- Closes the round opening behind a motor drive in a robot's thigh, and keeps soot, drips and fingers out.
- The opening is 92 mm across, in a flat aluminium plate. Its centre is the datum.
- The plate has two tapped M3 holes on a circle of 110, opposite each other. Its rounded edge is 124 across at this place.
- A crank arm sweeps over the opening with its underside 11 mm off the plate. It must never touch.
- No load but a knock from a hand or tool.
- The cover comes off for service, and has to fit left and right thighs.
- Needed: four a year.

Everything here is round except the two screws, so the cowl is a shallow dish that fits either thigh. Four a year don't pay for a mould, and a dish turned from solid would waste most of its bar. It is laser-sintered in PA12 and painted black.

The total height is 10 mm, which leaves 1 mm under the crank arm. A flange 118 across and 3 mm thick lies on the plate and takes both M3 screws on their circle of 110. Inside it rises a lid 102 across, with a wall and roof of 2.5 mm. Its outer edge has a 4 mm chamfer and the inner one 2.5 mm, so the corner keeps its thickness and has no sharp rim under the moving arm. The hollow is 97 across and so clears the opening all round.

CAD program (build123d, mm):

```python
"""Knee drive cowl."""

import math
from dataclasses import dataclass, replace
from build123d import *

ADD = Mode.ADD
CUT = Mode.SUBTRACT
SKIN = 2.5  # wall of the sintered covers
PITCH = {2.5: 0.45, 3: 0.5, 4: 0.7, 5: 0.8, 6: 1, 8: 1.25, 10: 1.5, 12: 1.75}
CLEAR = {2.5: 2.9, 3: 3.4, 4: 4.5, 5: 5.5, 6: 6.6, 8: 9, 10: 11}  # ISO 273 medium
HEAD = {2.5: 4.5, 3: 5.5, 4: 7, 5: 8.5, 6: 10, 8: 13, 10: 16}  # ISO 4762
WAY = {"+x": (1, 0, 0), "-x": (-1, 0, 0), "+y": (0, 1, 0), "-y": (0, -1, 0), "+z": (0, 0, 1), "-z": (0, 0, -1)}


def point(axis, level, spot=(0, 0)):
    """A spot of a sketch in space. Sketches across x, y and z have the coordinates (y, z), (x, z) and (x, y)."""
    u, v = spot
    return Vector({"x": (level, u, v), "y": (u, level, v), "z": (u, v, level)}[axis[-1]])


def facing(way, level, spot=(0, 0)):
    """A place whose own z points that way."""
    return Plane(point(way, level, spot), x_dir=WAY["+y" if way[1] == "x" else "+x"], z_dir=WAY[way]).location


def polar(r, angle, centre=(0, 0)):
    return centre[0] + r * math.cos(math.radians(angle)), centre[1] + r * math.sin(math.radians(angle))


def circle_of(d, count, centre=(0, 0), phase=0.5):
    return tuple(polar(d / 2, (k + phase) * 360 / count, centre) for k in range(count))


def outline(*corners, r=0):
    """A polygon with its corners rounded; (u, v, radius) rounds that corner alone."""
    with BuildSketch(mode=Mode.PRIVATE) as sketch:
        with BuildLine():
            Polyline(*[tuple(corner)[:2] for corner in corners], close=True)
        make_face()
        if r:
            fillet(sketch.vertices(), r)
        for u, v, *radius in corners:
            if any(radius):
                fillet(sketch.vertices().sort_by_distance((u, v, 0))[0], *radius)
    return sketch.sketch


def turned(*profile, at=Location(), mode=ADD):
    """Revolves a profile of (diameter, z) about z; (diameter, z, c) chamfers that corner by c."""
    spots, line = [Vector(p[0] / 2, p[1]) for p in profile], []
    for k, (p, here) in enumerate(zip(profile, spots)):
        sides = spots[k - 1], spots[(k + 1) % len(spots)]
        line += [here + (side - here).normalized() * p[2] for side in sides] if len(p) > 2 else [here]
    revolve(outline(*line).moved(at * Plane.XZ.location), Axis(at.position, turn(at, WAY["+z"])), mode=mode)


def turn(place, way):
    return (place * Pos(*way)).position - place.position


@dataclass(frozen=True)
class Screws:
    """A pattern of cap screws, shared by the two pieces that it joins. The heads lie toward 'way' from the joint face at 'level'."""
    way: str
    level: float
    spots: tuple
    d: float
    grip: float
    length: float
    at: Location = None

    def places(self, z):
        return [(self.at or Location()) * facing(self.way, self.level, spot) * Pos(0, 0, z) for spot in self.spots]

    def cut(self, d, z0, z1, mode=CUT):
        with Locations(*self.places((z0 + z1) / 2)):
            Cylinder(d / 2, z1 - z0, mode=mode)

    def clear(self, well=0, below=0):
        """Clearance holes, counterbored where 'well' gives a depth."""
        self.cut(CLEAR[self.d], -below, self.grip)
        if well:
            self.cut(HEAD[self.d] + 0.8, self.grip, self.grip + well)

    def tap(self, depth=0, above=0):
        self.cut(self.d, -(depth or self.length - self.grip + 4 * PITCH[self.d]), above)


COWL_H = 10
COWL_SCREWS = Screws("+z", 0, circle_of(110, 2, phase=0.125), 3, 3, 10)

with BuildPart() as cowl:
    turned((97, 0), (118, 0), (118, 3), (102, 3), (102, COWL_H, 4), (0, COWL_H), (0, COWL_H - SKIN), (97, COWL_H - SKIN, 2.5))
    replace(COWL_SCREWS, spots=circle_of(110, 2, phase=0)).clear()

result = cowl.part
```
